A roller throws litter forward into a drawer in a sweeping robot, and this part leads it in and stops it from rolling back out. Zero is the drawer's inner floor at its rear wall. The drawer is 544 mm wide inside, 212 from rear to front wall and 264 high, in 1.5 mm steel. Litter arrives through the rear wall between 3 and 133 mm high, at about 5 m/s. At least 9.4 L of loose grit, or 15 kg, must stay in when the robot brakes or climbs. The drawer is lifted out and tipped by hand. Grit is damp and abrasive. One goes in each of 200 robots a year.

The grit needs a dam, and the incoming litter needs a slope; one inclined plate is both. I laser cut it from the drawer's own 1.5 mm sheet steel, 142 by 544 mm, so it spans the full width and is welded to both end walls, then powder coated.

It starts 2 mm ahead of the rear wall and rises forward at 50° to 109 mm. Litter that flies in level at 5 m/s keeps at most 5 × cos 50° = 3.2 m/s along the slope, enough to climb 0.5 m without friction. With a friction of 0.3, in the impact and on the slope, 0.17 m is left and it still clears the edge. At 0.4 it only just does, so damp grit that comes in low may slide back to the roller; I must try that in the first drawer before the other ramps are cut. Above the edge, 155 mm stay open.

The slope overhangs the store. Below the edge the section is 210 × 109 less the wedge above the plate, about 17,900 mm²; over 544 mm that holds 9.7 L. Grit that surges rearward runs in under the plate instead of over it. An upright dam of the same height, set where the edge is, would hold only about 7 L.

The model, in build123d:

```python
"""Hopper ramp. It rises from the mouth and is the dam that keeps the sweepings in.
It is drawn flat: x runs up the slope from its foot, y across the drawer from the robot's middle, and z = 0 is the face that the litter strikes.
HOPPER_Z and RAMP_TOP are heights above the ground; the drawer's inner floor is at 81.5."""

import math
from build123d import *

def sin(degrees):
    return math.sin(math.radians(degrees))


HOPPER_T = 1.5
HOPPER_Z = (80, 350)
HOPPER_ENDS = (-312, 232)
RAMP_ANGLE = 50
RAMP_TOP = 190


def outline(*corners):
    """A face through corners (x, y) or (x, y, radius)."""
    with BuildSketch(mode=Mode.PRIVATE) as shape:
        Polygon(*[c[:2] for c in corners], align=None)
        for x, y, *radius in corners:
            if radius and radius[0]:
                fillet(shape.vertices().sort_by_distance((x, y, 0))[0], radius[0])
    face = shape.sketch.face()
    return face if face.normal_at().Z > 0 else -face


def window(x0, y0, x1, y1, radius=0):
    return outline((x0, y0, radius), (x1, y0, radius), (x1, y1, radius), (x0, y1, radius))


def plate(thickness, face, *cut_outs):
    """A flat piece on z = 0: its outline less its holes and windows."""
    with BuildPart(mode=Mode.PRIVATE) as part:
        with BuildSketch():
            add(face)
            for cut_out in cut_outs:
                add(cut_out, mode=Mode.SUBTRACT)
        extrude(amount=thickness)
    return part.part


result = plate(HOPPER_T, window(0, HOPPER_ENDS[0], round((RAMP_TOP - HOPPER_Z[0] - HOPPER_T) / sin(RAMP_ANGLE)), HOPPER_ENDS[1]))
```
